The voice of a pet robot comes from a 28 mm speaker that plays down through holes in the floor. This part holds it there.

- Datum: the inner face of the floor, on the speaker's axis.
- With its foam gasket relaxed, the speaker's rim stands 4.0 mm high. It must be held at 3.5 mm, to seal the gasket all round.
- The magnet, 16 mm across, rises to 6.4 mm; two leads leave from its back.
- A locating wall round the speaker, 30.7 mm across, ends at 3.0 mm.
- Two posts with tops at 3.5 mm stand 19.5 mm either side of the axis, cored for 2 mm screws.
- 50,000 a year; fitted from above by hand.

Sealing the gasket evenly calls for pressure all round the rim, so the part is a flat ring and not a bridge. The ring is 30.4 mm outside and 22 mm inside. It overlaps the speaker's rim by 3 mm and clears the magnet by 3 mm, which also leaves the leads free.

Two ears, 6 mm wide, reach the posts and have 2.2 mm holes. The posts' tops, level with the held rim, stop the ring: tightening the screws squeezes the gasket by 0.5 mm and no more.

It is moulded in ABS, 2 mm thick throughout. Being flat and the same on both faces, it can go in either way up, and its mould needs no slides.

CAD program (build123d, mm):

```python
"""Speaker clamp, about the speaker's axis. z = 0 is its underside, 3.5 mm above the floor's inner face."""

from build123d import *

WALL = 2.0
RIB = 1.2
SMALL_CLEAR_D = 2.2
SPEAKER_D = 28
SPEAKER_SCREW_X = 19.5

with BuildPart() as clamp:
    with BuildSketch():
        Circle(SPEAKER_D / 2 + RIB)
        SlotCenterToCenter(2 * SPEAKER_SCREW_X, 6)
        Circle(SPEAKER_D / 2 - 3, mode=Mode.SUBTRACT)
        with GridLocations(2 * SPEAKER_SCREW_X, 0, 2, 1):
            Circle(SMALL_CLEAR_D / 2, mode=Mode.SUBTRACT)
    extrude(amount=WALL)

result = clamp.part
```
